Please design the first reduction gear for a hobby servo; 200,000 a year. It spins at up to 2,800 rpm on a fixed 1.5 mm steel pin. Sizes in mm, z from the top of the floor boss it rests on. That boss is ø3.6 with its top edge rounded by 0.2, and the floor lies at z -0.7. The gear goes in before the pin, whose ends have 0.1 chamfers, so it must find its own centre. Two mates share an axis 9.0 away. A brass motor pinion drives it at 51:9: module 0.3, 20°, shift +0.4, ø3.54, z -0.5 to 1.2, backlash 0.09. An acetal wheel is driven by it at 10:51: module 0.3, 25°, shift -1.0, ø15.46, z 1.2 to 3.1, backlash 0.06. A fixed roof over the motor pinion begins at z 1.5, 7.2 from this axis. Another gear rests on top at z 3.6. Torque at stall is 0.012 N m.

A recess 0.3 mm deep in the underside drops over the floor boss and centres the gear until the pin is pressed in. At its roof it is 0.2 mm wider than the boss, and it has a 45° flare, so it finds the boss easily and does not act as a bearing afterwards. As the boss's edge is rounded, the gear can lie up to 0.23 mm off centre; the bore's 0.2 mm lead-in and the pin's 0.1 mm chamfer still let the pin in.

The wheel has 51 teeth and is only 1.0 mm thick, since the motor's pinion loads it with 12 / 7.65 = 1.6 N. It passes under the fixed roof and keeps 0.5 mm below the acetal wheel. The 10-tooth pinion above runs up to z 3.6, where the next gear rests on it. Between its roots and the bore 0.4 mm remains.

PA6 runs quietly against the fast brass pinion, and pairs better with acetal than acetal would. It swells in damp air: 0.7 % of the 7.65 mm radius is 0.05 mm, which uses about 0.04 of the 0.09 mm of backlash. Three pin gates share the filling, so the thin wheel stays round.

The model, in CadQuery:

```python
"""Gear 1. Its origin lies in its underside, 0.3 below the top of the floor boss; the constants ending in _Z are heights in the servo."""

import math
import cadquery as cq


class Stage:
    def __init__(self, module, angle, pinion, wheel, centres, shift, backlash, pinion_d, wheel_d):
        self.module, self.angle = module, angle
        self.pinion, self.wheel = pinion, wheel
        self.centres, self.shift, self.backlash = centres, shift, backlash
        self.pinion_d, self.wheel_d = pinion_d, wheel_d


PIN_CENTRES = 9.0
PIN_BOSS_D = 3.6
FLOOR_Z = 23.2
PIN_D = 1.5
PIN_RUN = 0.05
STAGE_1 = Stage(0.3, 20, 9, 51, PIN_CENTRES, 0.4, 0.09, 3.54, 15.66)
STAGE_2 = Stage(0.3, 25, 10, 51, PIN_CENTRES, 0.3, 0.06, 3.76, 15.46)
TIP_CLEARANCE = 0.25                                # in modules
FLOOR_GAP = 0.4
GEAR_GAP = 0.5
GEAR_1_FACE = 1.0
GEAR_2_FACE = 1.9
GEAR_1_Z = FLOOR_Z + FLOOR_GAP
GEAR_2_Z = GEAR_1_Z + GEAR_1_FACE + GEAR_GAP
GEAR_3_Z = GEAR_2_Z + GEAR_2_FACE + GEAR_GAP
GEAR_1_H = GEAR_3_Z - GEAR_1_Z
PILOT_H, PILOT_PLAY = 0.3, 0.2                      # the gear drops over the floor boss, which centres it for the pin
BORE_LEAD_IN = 0.2                                  # the pinion's roots leave no room for more
GATES, WELL_D, WELL_DEPTH = 3, 1.6, 0.3             # wells keep the scars of the pin gates under the running faces
GEAR_1_GATE_R = 3.4


def polar(r, angle):
    return r * math.cos(angle), r * math.sin(angle)


def involute(angle):
    return math.tan(angle) - angle


def teeth(z, stage, count, shift, tip_d, mate_d):
    """An involute spur gear's outline, with a tooth on +x."""
    module, alpha, pitch = stage.module, math.radians(stage.angle), 2 * math.pi / count
    base = module * count / 2 * math.cos(alpha)
    tip, root = tip_d / 2, stage.centres - mate_d / 2 - TIP_CLEARANCE * module
    half = lambda r: (math.pi / 2 + 2 * shift * math.tan(alpha)) / count + involute(alpha) - involute(math.acos(min(base / r, 1)))
    foot = root + 0.2 * module                      # the rounded root runs into the flank here
    start = max(base, foot)
    radii = [start + (tip - start) * (k / 4) ** 1.5 for k in range(5)]
    flank = [(r, half(r)) for r in radii]
    if base > foot:
        flank = [(foot, half(base)), *flank[1:]]
    plan = cq.Workplane("XY", origin=(0, 0, z))
    for k in range(count):
        mid = k * pitch
        rise, fall = [polar(r, mid - a) for r, a in flank], [polar(r, mid + a) for r, a in flank]
        plan = (
            plan.spline(rise)
            .threePointArc(polar(tip, mid), fall[-1])
            .spline(fall[::-1])
            .threePointArc(polar(root, mid + pitch / 2), polar(foot, mid + pitch - flank[0][1]))
        )
    return plan.close()


def wheel(z, stage):
    """Its shift is what leaves the stage's backlash at the stage's centres."""
    alpha, both = math.radians(stage.angle), stage.pinion + stage.wheel
    working = math.acos(stage.module * both / 2 * math.cos(alpha) / stage.centres)
    shifts = both * (involute(working) - involute(alpha) - stage.backlash / (2 * stage.centres)) / (2 * math.tan(alpha))
    return teeth(z, stage, stage.wheel, shifts - stage.shift, stage.wheel_d, stage.pinion_d)


def pinion(z, stage):
    return teeth(z, stage, stage.pinion, stage.shift, stage.pinion_d, stage.wheel_d)


def make_gear_1():
    bore_d = PIN_D + PIN_RUN
    pilot = (
        cq.Workplane("XY")
        .circle((PIN_BOSS_D + PILOT_PLAY) / 2 + PILOT_H)
        .extrude(PILOT_H, taper=45)
    )
    gate_wells = (
        cq.Workplane("XY")
        .polarArray(GEAR_1_GATE_R, 180, 360, GATES)
        .circle(WELL_D / 2)
        .extrude(WELL_DEPTH, taper=30)
    )
    return (
        wheel(0, STAGE_1).extrude(GEAR_1_FACE)
        .union(pinion(GEAR_1_FACE, STAGE_2).extrude(GEAR_1_H - GEAR_1_FACE))
        .faces(">Z").workplane(origin=(0, 0, GEAR_1_H))
        .cskHole(bore_d, bore_d + 2 * BORE_LEAD_IN, 90)
        .cut(pilot)
        .cut(gate_wells)
    )


result = make_gear_1()
```
